A piston rod passes through the wall between two air chambers of a pump. This part guides the rod, keeps the chambers apart and stops the piston.

Datum: the wall's face on the piston side, on the rod's axis, z towards the piston; mm.
- Wall: 7 thick, bore 24, its edge at z 0 opened to 26.
- Rod: 11.92, travelling ±11, 120 strokes a minute, dry air.
- Piston: flat, 79.4 across, to be stopped at z 2 with up to 4.9 kN.
- Far side: a hub on the rod comes to z −11, in a 36 recess.
- Air up to 0.5 MPa on either side in turn.
- Seals available: O-rings 11.5 × 2 on the rod and 21 × 2 in the wall.
- The part must be replaceable.

600 a year.

The piston's blow sets the material. The flange is 34 mm across and bears on the wall outside its 26 mm edge, on 377 mm², so 4.9 kN gives 13 MPa. PEEK carries that easily and runs on a dry rod. The bush is turned from bar.

The flange is 2 mm thick, which puts the stop at z 2. The stem is 23.9 mm in the 24 mm bore and ends at z −10, 1 mm short of the hub.

Air on the far side pushes the bush towards the piston, so a groove 22.9 mm across and 1.3 mm wide takes a circlip just behind the wall. The bush then comes out without a press.

The rod bore is 12 mm, a play of 0.08 mm. Inner and outer O-ring grooves lie at the same height to keep the bush short, with 2.85 mm of PEEK between them. The rod's ring is squeezed about 15%, the outer one 25%.

The model, in FreeCAD:

```python
"""Rod bush. Its flange is the piston's stop at the end of the delivery stroke.
Here z = 0 is the stem's free end; the wall's face, the brief's datum, is at z = 10."""

import FreeCAD as App
import Part
from FreeCAD import Vector

PLAY = 0.1
EDGE = 0.5
GROOVE_W, GROOVE_H = 2.8, 1.5  # grooves for 2 cord
BUSH_WALL = 7
ROD_D = 12
BUSH_D, BUSH_L, BUSH_FLANGE_D, BUSH_FLANGE_T, BUSH_SEAL_Z, ROD_SEAL_D = 24, 12, 34, 2, 6, 15.3
CLIP_BORE = 22.9
CLIP_GROOVE = 1.3
CLIP_Z = BUSH_L - BUSH_FLANGE_T - BUSH_WALL - CLIP_GROOVE


def recess(shape, inner, outer, z, height):
    """Cuts a ring or, with inner 0, a bore about the axis."""
    tool = Part.makeCylinder(outer / 2, height, Vector(0, 0, z))
    if inner > 0:
        tool = tool.cut(Part.makeCylinder(inner / 2, height, Vector(0, 0, z)))
    return shape.cut(tool)


p = Part.makeCylinder((BUSH_D - PLAY) / 2, BUSH_L)
flange = Part.makeCylinder(BUSH_FLANGE_D / 2, BUSH_FLANGE_T, Vector(0, 0, BUSH_L - BUSH_FLANGE_T))
p = p.fuse(flange).removeSplitter()
p = p.cut(Part.makeCylinder(ROD_D / 2, BUSH_L + 2, Vector(0, 0, -1)))
p = p.makeChamfer(EDGE, [e for e in p.Edges if abs(e.CenterOfMass.z) < 0.01])
p = recess(p, CLIP_BORE, BUSH_D, CLIP_Z, CLIP_GROOVE)
p = recess(p, BUSH_D - 2 * GROOVE_H, BUSH_D, BUSH_SEAL_Z - GROOVE_W / 2, GROOVE_W)
p = recess(p, 0, ROD_SEAL_D, BUSH_SEAL_Z - GROOVE_W / 2, GROOVE_W)

result = p
Part.show(result)
```
